Lower half of a foot switch that starts a welding turntable. Origin: middle of the heel, on the floor; y runs to the toe, z up (mm).

- Treadle above: hinged on a 4 mm pin along x at y = 14, z = 11. Its skirt's inner faces are 18 mm from the centreline at the heel, 28 at y = 60 and 29 at the toe, and it lands at z = 3.5. The treadle runs from y = 0 to y = 120, but beyond y = 115 it stays at least 16 above the floor, even fully pressed. Fully pressed, its roof is 18 above the floor at y = 6 and 28 at y = 110.
- Microswitch: 10.3 x 27.8 x 15.9, plunger at (0, 72), case floor at z = 4.8, one M3 screw across at y = 51.8, z = 17.9.
- Return spring: 10 mm outside, foot at (15, 92), z = 3.5.
- Cable: 5 mm, leaving at the toe, z = 13, in a grommet for a 9.5 mm hole.
- An M4 earth connection.
- A 700 N step; kicks; may be fixed to the floor.
- Quantity: 1,000 a year.

A 3.5 mm sole takes the treadle's edge at full stroke, so a heavy step goes straight to the floor. Before that the pin may carry it: 350 N on each 2 mm wall is 350 / (4 x 2) = 44 MPa.

From the sole rises a tub with 2 mm walls, which holds the pin and shields the switch. It stands 0.7 mm inside the treadle's skirt and is 15 mm high. The toe wall goes up to 26 mm, still under the pressed roof, and has the cable's 9.5 mm hole.

The switch stands on a small ledge at 4.8 mm and is screwed to a rib beside it, so its height needs no setting. A 7 mm stub centres the spring, and a boss 9 mm high takes the earth screw.

One investment casting in A356 gives all this with thin walls; only holes are machined. Three 5 mm holes, at the heel lug and both toe corners, are there to screw it down. The heel one lies 4 mm behind the treadle, whose lower heel edge swings back 7.5 x sin 4° = 0.5 mm at full stroke, so a raised screw head of 8 mm, 4 mm in radius, would be 0.5 mm in its way and block the pedal. This hole therefore has a 90° countersink of 9 mm, 2 mm deep, so that a 4 mm countersunk screw lies flush under the treadle.

CAD program (OpenSCAD, mm):

```openscad
// Pedal base.

$fn = 96;

EPS = 0.01;
PIN_D = 4;
PEDAL_PLAN = [[20, 0], [30, 60], [31, 120]];  // half width and place of heel, waist and toe
SOLE_T = 3.5;
PEDAL_WALL = 2;
PEDAL_PIN = [14, 11];
TUB_ENDS = [6, 110];
TUB_HEIGHT = 15;
TUB_REAR = 26;
CORD_Z = 13;
PEDAL_LUG = 7;
PEDAL_HOLES = [[0, -4], [-24, 122], [24, 122]];
SOLE_END = 129;
SWITCH_SIZE = [10.3, 27.8, 15.9];
SWITCH_HOLES = [[2, 2.8], [-20.2, 13.1]];
PLUNGER_Y = 72;
SWITCH_Z = 4.8;
SWITCH_RIB = 6;
PEDAL_SPRING_AT = [15, 92];
PEDAL_SPRING = [10, 1.2, 26];
PEDAL_EARTH = [-18.5, 64, 9];
SIDES = [-1, 1];
GROMMET_HOLE = 9.5;
BLEND = 0.6;  // fillet at the foot of the walls
BLEND_STEPS = 8;

SWITCH_SIDE = SWITCH_SIZE[0] / 2;
SWITCH_SCREW = [PLUNGER_Y + SWITCH_HOLES[1][0], SWITCH_Z + SWITCH_HOLES[1][1]];
RIB_TOP = SWITCH_SCREW[1] + 3.3;

// Centre of the circle through three points
function arc_center(p) =
    let (u = p[1] - p[0], v = p[2] - p[0])
    p[0] + [v[1] * (u * u) - u[1] * (v * v), u[0] * (v * v) - v[0] * (u * u)]
        / (2 * (u[0] * v[1] - u[1] * v[0]));

SIDE_CENTER = arc_center(PEDAL_PLAN);
SIDE_RADIUS = norm(PEDAL_PLAN[0] - SIDE_CENTER);


module block(x0, x1, y0, y1, z0, z1) {
    translate([x0, y0, z0]) cube([x1 - x0, y1 - y0, z1 - z0]);
}

// The pedal seen from above: two bowed sides between a straight heel and toe.
module pedal_plan(inset = 0, ends = [0, PEDAL_PLAN[2][1]], corner = 3) {
    offset(r = corner) offset(delta = -corner)
        intersection() {
            translate([-50, ends[0]]) square([100, ends[1] - ends[0]]);
            for_side(1, inset);
            for_side(-1, inset);
        }
}

module for_side(s, inset) {
    translate([s * SIDE_CENTER[0], SIDE_CENTER[1]])
        circle(SIDE_RADIUS - inset, $fn = 1440);
}

// A convex outline raised from the sole, with a fillet around its foot
module raised(top) {
    translate([0, 0, SOLE_T - EPS])
        linear_extrude(top - SOLE_T + EPS) children();
    for (i = [0 : BLEND_STEPS - 1])
        hull()
            for (a = [i * 90 / BLEND_STEPS, (i + 1) * 90 / BLEND_STEPS])
                translate([0, 0, SOLE_T + BLEND * (1 - cos(a)) - EPS])
                    linear_extrude(EPS)
                        offset(delta = BLEND * (1 - sin(a))) children();
}

// The inside of the tub, with a fillet around its floor
module hollow() {
    inset = 2 * PEDAL_WALL + 0.7;
    ends = [TUB_ENDS[0] + PEDAL_WALL, TUB_ENDS[1] - PEDAL_WALL];
    hull() {
        for (i = [0 : BLEND_STEPS - 1]) {
            a = i * 90 / BLEND_STEPS;
            translate([0, 0, SOLE_T + BLEND * (1 - cos(a))])
                linear_extrude(EPS)
                    offset(delta = -BLEND * (1 - sin(a))) pedal_plan(inset, ends, 1);
        }
        translate([0, 0, SOLE_T + BLEND])
            linear_extrude(TUB_HEIGHT - SOLE_T - BLEND + EPS) pedal_plan(inset, ends, 1);
    }
}

module pedal_base_casting() {
    difference() {
        union() {
            linear_extrude(SOLE_T) {
                pedal_plan(0, [0, SOLE_END], 6);
                translate(PEDAL_HOLES[0]) circle(PEDAL_LUG);
            }
            raised(TUB_HEIGHT) pedal_plan(PEDAL_WALL + 0.7, TUB_ENDS);
        }
        hollow();
    }
    block(-25, 25, TUB_ENDS[1] - PEDAL_WALL, TUB_ENDS[1], TUB_HEIGHT - EPS, TUB_REAR);
    // the switch is screwed to this rib
    raised(RIB_TOP)
        translate([-SWITCH_SIDE - SWITCH_RIB, SWITCH_SCREW[0] - 3.5]) square([SWITCH_RIB, 13.5]);
    // and stands on this ledge
    raised(SWITCH_Z)
        translate([-SWITCH_SIDE, PLUNGER_Y - 4]) square([2 * SWITCH_SIDE, 8]);
    raised(PEDAL_EARTH[2])
        translate([PEDAL_EARTH[0], PEDAL_EARTH[1]]) circle(d = 10);
    translate([PEDAL_SPRING_AT[0], PEDAL_SPRING_AT[1], SOLE_T - EPS])
        cylinder(d = PEDAL_SPRING[0] - 3, h = 2.5 + EPS);
}

module pedal_base_holes() {
    // treadle pins
    for (s = SIDES)
        translate([s * 21, PEDAL_PIN[0], PEDAL_PIN[1]])
            rotate([0, -s * 90, 0]) cylinder(d = PIN_D, h = 8);
    // switch screw, M3
    translate([-SWITCH_SIDE + EPS, SWITCH_SCREW[0], SWITCH_SCREW[1]])
        rotate([0, -90, 0]) cylinder(d = 3, h = SWITCH_RIB + 1);
    // earth screw, M4
    translate([PEDAL_EARTH[0], PEDAL_EARTH[1], -1])
        cylinder(d = 4, h = PEDAL_EARTH[2] + 2);
    // cord grommet
    translate([0, TUB_ENDS[1] + 1, CORD_Z])
        rotate([90, 0, 0]) cylinder(d = GROMMET_HOLE, h = PEDAL_WALL + 2);
    // a raised head here would block the treadle
    translate([PEDAL_HOLES[0][0], PEDAL_HOLES[0][1], 0]) {
        translate([0, 0, -1]) cylinder(d = 5, h = SOLE_T + 2);
        translate([0, 0, SOLE_T - 2]) cylinder(r1 = 2.5, r2 = 4.5 + EPS, h = 2 + EPS);
    }
    for (i = [1, 2])
        translate([PEDAL_HOLES[i][0], PEDAL_HOLES[i][1], -1])
            cylinder(d = 5, h = SOLE_T + 2);
}

difference() {
    pedal_base_casting();
    pedal_base_holes();
}
```
